- Carries a welding table's faceplate on an insulated joint. Datum: axis and underside.
- Above, at 30 mm: the faceplate, with six M14 screws at (±40, ±28) and (±42, 0) that reach 29 mm down. A 20 mm centre pin needs 20 mm of depth, and a 10 mm dowel at (0, 85) needs 10.
- Below: a laminate disc, then an earthed hub. Twelve M8 on a 170 mm circle from 15 degrees come from above in sleeves of 10 mm, flanged to 24 mm. Sleeve flange, washers and head stack 17 mm high.
- Three 16 mm laminate pins, 10 mm deep, on that circle at 0, 120 and 210 degrees.
- Grease access at (0, -50): a 12 mm passage under a 17 mm stopper, 7 mm long.
- An earthed ring surrounds it: bore 220 mm, rim top at 13 mm. Keep 4 mm of air and roof the gap against spatter.
- 1,000 N m peak, 200 a year.

Thickness is set by the sleeved M8: 10 mm of steel under the sleeve plus the 17 mm stack is 27, so the earthed heads stay 3 mm below the faceplate. Their pockets are 25 mm across.

Outside, the flange has two diameters. The lower 204 mm leaves 8 mm of air in the ring's bore. The upper 12 mm widens to a brim of 230 mm, which overlaps the 220 mm gap by 5 mm all round and clears the rim by 5 mm.

I turn it from C45, since the M14 threads take high preload. They start 12 mm down, which gives each screw a free length to stretch and still leaves 17 mm engaged.

All the holes that locate and hold the faceplate are drilled in one set-up, so pins and threads agree. The pin holes have 0.5 mm lead-ins. Four 9 mm through holes hold the flange on the mill.

The model, in CadQuery:

```python
"""Table flange."""

from math import cos, radians, sin
import cadquery as cq

CLEAR = {3: 3.4, 4: 4.5, 5: 5.5, 6: 6.6, 8: 9, 10: 11, 14: 15}
REAM_PAST = 0.5  # how much deeper a blind hole is drilled than reamed
PIN_GRIP = 0.02
LEAD = 0.5  # lead-in of holes and small spigots


def polar(r, angle):
    return r * cos(radians(angle)), r * sin(radians(angle))


def circle_of(d, count, start=0):
    """Evenly spaced places on a pitch circle."""
    return [polar(d / 2, start + k * 360 / count) for k in range(count)]


CENTRE_SCREWS = [(s * x, y) for s in (1, -1) for x, y in ((40, -28), (42, 0), (40, 28))]  # the faceplate's six M14 screws
CENTRE_M = 14
GREASE_AT, GREASE_ACCESS_D = (0, -50), 17
TABLE_FLANGE_T, BRIM_D, BRIM_T = 30, 230, 12  # the brim roofs the gap inside the earthed ring, with 5 of air over its rim
FACE_RELIEF = 12  # the threads begin this far down, so that the screws have a length to stretch
CENTRE_PIN_D, CENTRE_PIN_L, CENTRE_PIN_OUT = 20, 30, 10  # the pilot: it centres the faceplate before the dowel can touch
FACE_PIN_AT = (0, 85)
FACE_PIN_D = 10
FACE_PIN_L = 16
FACE_PIN_OUT = 6
FLANGE_PINS = [((0, 0), CENTRE_PIN_D - PIN_GRIP, CENTRE_PIN_L - CENTRE_PIN_OUT), (FACE_PIN_AT, FACE_PIN_D - PIN_GRIP, FACE_PIN_L - FACE_PIN_OUT)]
GREASE_WAY_D = 12  # for the hub's plug
STOPPER_L = 7
TABLE_PCD = 170
TABLE_SINK_D = 25
TABLE_GRIP = 10
TABLE_SCREWS = circle_of(TABLE_PCD, 12, 15)
TOOLING_HOLES, TOOLING_D = circle_of(TABLE_PCD, 4, 60), 9  # they hold hub and table flange on the mill
TABLE_SINK = TABLE_FLANGE_T - TABLE_GRIP
SLEEVE_HOLE = 10.5
DRIVE_PINS = [polar(TABLE_PCD / 2, angle) for angle in (0, 120, 210)]  # unevenly spaced: disc and table flange go on one way only
DRIVE_PIN_D = 16
DRIVE_PIN_DEPTH = 10
HUB_D = 204
BRIM_Z = TABLE_FLANGE_T - BRIM_T
TABLE_FLANGE_LOWER_OUTSIDE = [(HUB_D / 2 - LEAD, 0), (HUB_D / 2, LEAD), (HUB_D / 2, BRIM_Z), (BRIM_D / 2 - LEAD, BRIM_Z), (BRIM_D / 2, BRIM_Z + LEAD)]
TABLE_FLANGE_UPPER_OUTSIDE = [(BRIM_D / 2 - LEAD, TABLE_FLANGE_T), (BRIM_D / 2, TABLE_FLANGE_T - LEAD)]


def turned(points):
    """A turned piece from the points of its half section."""
    return cq.Workplane("XZ").polyline(points).close().revolve(360, (0, 0, 0), (0, 1, 0))


def reamed_hole(d, depth):
    """A blind hole with a flat floor, and its lead-in."""
    return turned([(0, 0), (d / 2 + LEAD, 0), (d / 2, -LEAD), (d / 2, -depth), (d / 2 - 0.1, -depth), (d / 2 - 0.1, -depth - REAM_PAST), (0, -depth - REAM_PAST)])


flange = (
    turned([(0, 0), *TABLE_FLANGE_LOWER_OUTSIDE, *TABLE_FLANGE_UPPER_OUTSIDE[::-1], (0, TABLE_FLANGE_T)])
    .faces(">Z").workplane(origin=(0, 0, 0))
    .pushPoints(CENTRE_SCREWS)
    .cboreHole(CENTRE_M, CLEAR[CENTRE_M], FACE_RELIEF)
    .faces(">Z").workplane(origin=(0, 0, 0))
    .pushPoints(TABLE_SCREWS)
    .cboreHole(SLEEVE_HOLE, TABLE_SINK_D, TABLE_SINK)
    .faces(">Z").workplane(origin=(0, 0, 0))
    .pushPoints([GREASE_AT])
    .cboreHole(GREASE_WAY_D, GREASE_ACCESS_D, STOPPER_L)
    .faces(">Z").workplane(origin=(0, 0, 0))
    .pushPoints(TOOLING_HOLES)
    .hole(TOOLING_D)
)
for (x, y), d, depth in FLANGE_PINS:
    flange = flange.cut(reamed_hole(d, depth).translate((x, y, TABLE_FLANGE_T)))

drive_hole = reamed_hole(DRIVE_PIN_D, DRIVE_PIN_DEPTH).rotate((0, 0, 0), (1, 0, 0), 180)
for x, y in DRIVE_PINS:
    flange = flange.cut(drive_hole.translate((x, y, 0)))

result = flange
```
